- A hollow pivot for the free side of a robot's elbow. The forearm's bearing turns on it, and the cables pass through it.
- Datum: the outer face of the fork's aluminium cheek, z = 0; minus is inward.
- Cheek: 9 mm thick, bored 80 H7. Four M4 threads on an 89 mm circle at 45°. Room for a flange up to 99 mm.
- Bearing 60 x 78 x 10, from z = -10 to -20. It is already in the forearm when the pivot is pushed in from outside, so its inner ring must slide.
- Cable loop: at least 50 mm clear, bending as it comes in from outside.
- Load: up to 4 kN across the bearing in hard running.
- It must come out again for service, from outside only.
- Yearly need: 300.

Everything is fitted and removed from outside, so the piece is a flanged sleeve. I turn it from C45, with journal and pilot in one chucking so that they run true to each other, and blacken it.

The pilot is 79.97 mm in the 80 mm bore. The journal is 59.98 mm, on which the bearing slides, and a 64 mm shoulder at z = -10 stops its inner ring. The 54 mm bore leaves a 3 mm wall under the bearing. With 4 kN acting 5 mm from the shoulder, bending there is 20 Nm on 7300 mm³, about 3 MPa, so the cables may have the room. The bore opens to 66 mm at the outside, where they bend.

The flange is 98 mm across and 4 mm thick, with four clearance holes. Two M4 jacking threads on the same circle press against the cheek and draw the sleeve out.

The model, in FreeCAD:

```python
"""A3 bearing sleeve."""

import math
import FreeCAD as App
import Part
from FreeCAD import Vector

Z = Vector(0, 0, 1)
SLIDING = 0.02
bore, width, pilot, flange, pcd, m, wall = 60, 10, 80, 98, 89, 4, 9  # support bearing and its sleeve
CLEAR = 4.5


def circle(pcd, count, start=0):
    return [(pcd / 2 * math.cos(a), pcd / 2 * math.sin(a)) for a in (math.radians(start + 360 * k / count) for k in range(count))]


def rod(u, v, d, z0, z1):
    return Part.makeCylinder(d / 2, z1 - z0, Vector(u, v, z0))


def profile(*points):
    """Half a section through a round piece: diameter, z."""
    corners = [Vector(d / 2, 0, z) for d, z in points]
    return Part.Face(Part.makePolygon(corners + corners[:1]))


SLIP = 0.03  # comes off a pilot that slides into its seat


def bearing_sleeve():
    """Hollow trunnion: flange on z = 0, pilot in the cheek, journal in the support bearing."""
    end = -wall - 1 - width
    outside = [(bore - 1, end), (bore - SLIDING, end + 0.5), (bore - SLIDING, -wall - 1),
               (bore + 4, -wall - 1), (bore + 4, 1 - wall), (pilot - 1, 1 - wall),
               (pilot - SLIP, 1.5 - wall), (pilot - SLIP, 0), (flange, 0), (flange, 4)]
    inside = [(bore - 4, end), (bore - 6, end + 1), (bore - 6, -3), (bore + 6, 4)]
    piece = profile(*outside, *inside[::-1]).revolve(Vector(0, 0, 0), Z, 360)

    screws = [rod(u, v, CLEAR, -1, 5) for u, v in circle(pcd, 4, 45)]
    jacking_threads = [rod(u, v, m, -1, 5) for u, v in circle(pcd, 2, 90)]
    return piece.cut(screws + jacking_threads)


result = bearing_sleeve()
Part.show(result)
```
